Back cover of a small motor's electronics housing, removed to reach two plugs. z counts rearward from the housing's rim, y up from the shaft axis.

- Rim: 40.6 mm wide, lower corners cut off by 4 mm, top at y = 21.3. Inner wall 18.6 mm from the axis at both sides and the bottom.
- Threads: M2.5, 5.5 mm deep, at x = ±15.6, y = 5, for screws 6 mm long with heads 5 x 2.1 mm.
- Loops of wire reach z = 1.3. The socket of one plug reaches z = 1.0 and rises past the top edge into the space under another cover.
- A wall stands behind: no more than 6 mm deep, with no screw heads standing out.
- Carries a rating label of 21 x 25 mm.
- It encloses live electronics up to 36 V and must resist flame.
- It must not go on upside down.
- 20,000 a year.

Flame resistance near the electronics and a shape full of small features point to moulded PC-ABS V0. The lid is 4 mm deep with a 1.7 mm back, which leaves 2.3 mm inside for loops that need 1.3. It has no top wall, so the socket has room there.

Six ribs, two at the bottom and two on each side, reach 1.5 mm into the housing and stand 0.2 mm off its wall. They locate the lid sideways and keep it from sinking. Only the screws, with 0.2 mm of play all round in their 2.9 mm holes, keep it from rising. The screws are 5 mm above the axis, so a lid turned over misses its threads.

Counterbores 2.2 mm deep bury the 2.1 mm heads. The heads bear on flat seats 1.8 mm thick, since a countersunk head would wedge the plastic apart, and 4.2 mm of thread is engaged. A recess of 22 x 26 mm, 0.3 mm deep, protects the label's edges. The outer walls have 1° of draft.

The part in build123d (millimetres):

```python
"""Lid. z = 0 on the rim of the housing, here called the carrier. The ribs' tips locate it sideways and from below; its screws' heads bear on flat seats."""

import math
from build123d import *

FRAME = 42
AXIS_HEIGHT = FRAME / 2
M2, M2_5, M3 = 2, 2.5, 3
CLEAR = {M2: 2.4, M2_5: 2.9, M3: 3.2}
INNER_DRAFT = 3
CAST_ROUND = 0.8
PLASTIC_DRAFT = 1
TAIL_HALF = 20.3
TRAY_AT = 42.3
LID_DEPTH, LID_PLAY, LID_BEVEL, LID_RIB, LID_RIB_REACH, LID_RIB_OUT, LID_RIB_AT = 4, 0.2, 0.6, 1.2, 2, 1.5, 12
LID_SCREW_X = 15.6
LID_SCREW_Y = 5
LID_SINK_D, LID_SINK = 5.5, 2.2
LABEL_WIDTH, LABEL_HEIGHT, LABEL_DEPTH = 22, 26, 0.3
CARRIER_CORNER = 4
CARRIER_WALL = 1.7
CARRIER_ROUND = 1.8
DECK_Y = TRAY_AT - AXIS_HEIGHT


def pair(x, *rest):
    """A place and its mirror image."""
    return [(-x, *rest), (x, *rest)]


def rounded(corners, radius=0):
    with BuildSketch() as sketch:
        Polygon(*corners, align=None)
        if radius:
            fillet(sketch.vertices(), radius)
    return sketch.sketch


def carrier_corners(inset, top):
    """The carrier's section at its rim, drawn in by `inset`: the lower corners are cut off."""
    half, corner = TAIL_HALF - inset, CARRIER_CORNER - inset * (2 - math.sqrt(2))
    return [(half, top), (-half, top), (-half, corner - half), (corner - half, -half), (half - corner, -half), (half, corner - half)]


def lid_ribs(inset):
    """Two ribs at the bottom and two on each side, which begin `inset` from the outside."""
    with BuildSketch() as ribs:
        with Locations(Rot(0, 0, 0), Rot(0, 0, -90), Rot(0, 0, 180)):
            with Locations(*[(TAIL_HALF - inset, y) for y in (-LID_RIB_AT, LID_RIB_AT)]):
                Rectangle(CARRIER_WALL + LID_RIB_REACH - inset, LID_RIB, align=(Align.MAX, Align.CENTER))
    return ribs.sketch


def lid_room():
    """The lid's inside, which is open toward the cover and gives the leads' loops their room."""
    boss = LID_SINK_D + 2 * LID_RIB
    with BuildPart() as room:
        with BuildSketch():
            add(rounded(carrier_corners(CARRIER_WALL, FRAME), CARRIER_ROUND))
            with Locations(*pair(LID_SCREW_X + boss / 2, LID_SCREW_Y)):
                SlotCenterToCenter(boss, boss, mode=Mode.SUBTRACT)
            add(lid_ribs(0), mode=Mode.SUBTRACT)
        extrude(amount=LID_DEPTH - CARRIER_WALL, dir=(0, 0, 1))
        draft(room.faces() - room.faces().filter_by(Axis.Z), Plane.XY, PLASTIC_DRAFT)
    return room.part


with BuildPart() as lid:
    with BuildSketch():
        add(rounded(carrier_corners(0, DECK_Y), CAST_ROUND))
    extrude(amount=LID_DEPTH, taper=PLASTIC_DRAFT)
    chamfer(lid.edges().group_by(Axis.Z)[-1], LID_BEVEL)
    add(lid_room(), mode=Mode.SUBTRACT)
    extrude(lid_ribs(CARRIER_WALL + LID_PLAY), amount=LID_RIB_OUT, dir=(0, 0, -1), taper=2 * INNER_DRAFT)
    with BuildSketch(Plane.XY.offset(LID_DEPTH)):
        RectangleRounded(LABEL_WIDTH, LABEL_HEIGHT, CARRIER_ROUND)
    extrude(amount=-LABEL_DEPTH, mode=Mode.SUBTRACT)
    with Locations(*pair(LID_SCREW_X, LID_SCREW_Y, LID_DEPTH)):
        CounterBoreHole(CLEAR[M2_5] / 2, LID_SINK_D / 2, LID_SINK)

result = lid.part
```
